A link on a robot's elbow turns on two taper roller bearings, and their outer end is open. Design what closes it, keeps the grease in and stops the outer rings from sliding out.

Distances are from the hub's end face. Inward: the bore is 110 mm, and the outer ring's narrow face lies 11.25 mm deep. The rollers' cage needs 104 mm across for the first 5 mm in front of that face. Outward: the fixed shaft, 60 mm thick, ends 8 mm beyond the hub's face, and its 80 mm lock nut ends at 6 mm. The hub is 160 mm across there and has four M8 threads on a 132 mm circle.

Side thrust stays under 1 kN. The hall is dusty and splashed, IP54. The bearing's preload is checked now and then, so access matters. We build 300 robots a year, with one of these on each.

The piece is a flange with a spigot, turned from both sides in 6061-T6 and drilled in a jig.

The flange is 156 mm across and 14 mm thick, with four 9 mm holes. It is hollowed to 100 mm, which leaves a 4 mm face and 2 mm of air in front of the shaft's end.

The spigot reaches 11.25 mm into the bore and bears on the outer ring. It carries an O-ring in a groove 3.5 mm wide and 2 mm deep. Inside, the spigot opens to 104 mm for the cage, but only over the first 5 mm. Under the groove it is back at 100 mm, where 3 mm of wall remain; 104 mm would leave 1 mm there.

Four screws and the O-ring let a fitter reach the nut and close the hub again without sealant.

CAD program (CadQuery, mm):

```python
"""Triangle cap; the triangle is the link. The hub's end face lies at z = 280, and z rises outward."""

import cadquery as cq

LEAD = 0.8                                     # lead-in of bores, seats and spigots
SLIP = 0.03
CLEAR = {3: 3.4, 4: 4.5, 5: 5.5, 6: 6.6, 8: 9, 10: 11, 12: 13.5, 14: 15.5, 16: 17.5}
GROOVE_W = 3.5
GROOVE_DEPTH = 2
BIG = dict(od=110, t=23.75, c=19, cage=(104, 5))      # taper roller bearing 30212; cage: the room it needs before the outer ring
CAP_D = 156
CAP_SCREWS = (66, 4)                           # radius, count
TRIANGLE_HUB = (190, 280)
STUB_SHOULDER = 206
TRIANGLE_SLEEVE = 20
TRIANGLE_RINGS = (STUB_SHOULDER + BIG["t"], STUB_SHOULDER + BIG["t"] + TRIANGLE_SLEEVE)
TRIANGLE_CAP_T = 14
TRIANGLE_RING_END = TRIANGLE_RINGS[1] + BIG["c"]
TRIANGLE_CAP_TOP = TRIANGLE_HUB[1] + TRIANGLE_CAP_T

m = 8
recess = 100 / 2
cage, deep = BIG["cage"][0] / 2, BIG["cage"][1]
spigot = (BIG["od"] - SLIP) / 2
floor = BIG["od"] / 2 - GROOVE_DEPTH
rim = CAP_D / 2
tip, shoulder, top = TRIANGLE_RING_END, TRIANGLE_HUB[1], TRIANGLE_CAP_TOP
groove_top = shoulder - 1

# (radius, z) points of the half section
TRIANGLE_CAP = [
    (0, top - 4),
    (recess, top - 4),
    # The inside of the spigot, which bears on the outer ring's narrow face
    (recess, tip + deep),
    (cage, tip + deep),
    (cage, tip),
    # The outside of the spigot with its O-ring groove, from its tip
    (spigot - LEAD, tip),
    (spigot, tip + LEAD),
    (spigot, groove_top - GROOVE_W),
    (floor, groove_top - GROOVE_W),
    (floor, groove_top),
    (spigot, groove_top),
    (spigot, shoulder),
    # The flange
    (rim - 0.4, shoulder),
    (rim, shoulder + 0.4),
    (rim, top - 1),
    (rim - 1, top),
    (0, top),
]

body = cq.Workplane("XZ").polyline(TRIANGLE_CAP).close().revolve(360, (0, 0), (0, 1))

result = (
    body.faces(">Z").workplane(origin=(0, 0, top))
    .polarArray(CAP_SCREWS[0], 0, 360, CAP_SCREWS[1])
    .hole(CLEAR[m])
)
```
